The front skin of a scale indicator: it is what the user touches, wipes and looks through. It must keep splashes out of seven keys and a display, and survive daily detergent.

From the centre of the face, x right and y up: it sticks to a flat spacer, 211 x 137 mm with 6 mm corners, centred at (0, 3). The steel face beyond is flat over 224 x 162 mm. The spacer has key openings at y = -25. The first, at x = -76.5, is round, 17.5 mm; six more follow at 21.7 mm pitch, each 17 x 18 mm with 2.5 mm corners. In each opening a snap dome stands 0.55 mm above the spacer's surface and travels 0.5 mm at 2.5 N. The skin should almost touch it. Red digits show through a 110 x 32 mm window at (3, 35), where the spacer is open and a clear pane lies 0.25 mm behind the skin.

Gloved fingers must find the keys by touch. Make 3,000 a year.

A single film with no opening leaves water only the glued edge to attack. It is clear polyester, 0.254 mm thick: flexible enough to follow a 0.5 mm stroke and resistant to detergent. The window is simply part of the film.

The keys are embossed hot, 0.6 mm high inside. Over a dome that stands 0.55 mm above the spacer, this leaves 0.05 mm, so the stroke starts almost at once. The raised edge also guides a gloved finger. The sides slope at 45°, which lets the film release from the tool and leaves a flat top of 15.8 x 16.8 mm inside the rectangular keys.

Each key's foot matches its opening in the spacer, so the flat film is supported everywhere else but at the window. There it spans the opening, and the pane 0.25 mm behind stops it when pushed. The outline, 211 x 137 mm with 6 mm corners, is die-cut after embossing and stays on the flat part of the face.

The part in FreeCAD (millimetres):

```python
"""Overlay. One unbroken film over keys and window."""

from math import radians, tan

import FreeCAD as App
import Part
from FreeCAD import Vector

OVERLAY, OVERLAY_Y, OVERLAY_CORNER = (211, 137), 3, 6
KEY, KEY_CORNER, ROUND_KEY = (17, 18), 2.5, 17.5
KEY_FIRST, KEY_PITCH, KEY_Y, KEY_COUNT = -76.5, 21.7, -25, 7
KEYS = [(KEY_FIRST + KEY_PITCH * k, KEY_Y) for k in range(KEY_COUNT)]
FILM, EMBOSS, EMBOSS_SLOPE = 0.254, 0.6, 45  # 0.010 inch polyester


def rounded_plate(length, width, height, corner, x, y, z):
    plate = Part.makeBox(
        length, width, height, Vector(x - length / 2, y - width / 2, z)
    )
    uprights = [
        e for e in plate.Edges if abs(e.Vertexes[0].Z - e.Vertexes[1].Z) > height / 2
    ]
    return plate.makeFillet(corner, uprights)


def key_block(grow):
    """The room behind the keys, grown into the film."""
    side = grow * tan(radians(45 - EMBOSS_SLOPE / 2))
    radius = ROUND_KEY / 2 + side
    blocks = [Part.makeCone(radius, radius - EMBOSS, EMBOSS, Vector(*KEYS[0], grow))]
    for x, y in KEYS[1:]:
        # The straight foot, one film thick, lies below the slope
        key = rounded_plate(
            KEY[0] + 2 * side,
            KEY[1] + 2 * side,
            FILM + EMBOSS,
            KEY_CORNER + side,
            x,
            y,
            grow - FILM,
        )
        rim = [e for e in key.Edges if e.CenterOfMass.z > grow + EMBOSS - 0.001]
        blocks.append(key.makeChamfer(EMBOSS, rim))
    return blocks


film = rounded_plate(*OVERLAY, FILM, OVERLAY_CORNER, 0, OVERLAY_Y, 0)
overlay = film.fuse(key_block(FILM)).cut(key_block(0)).removeSplitter()

result = overlay
Part.show(result)
```
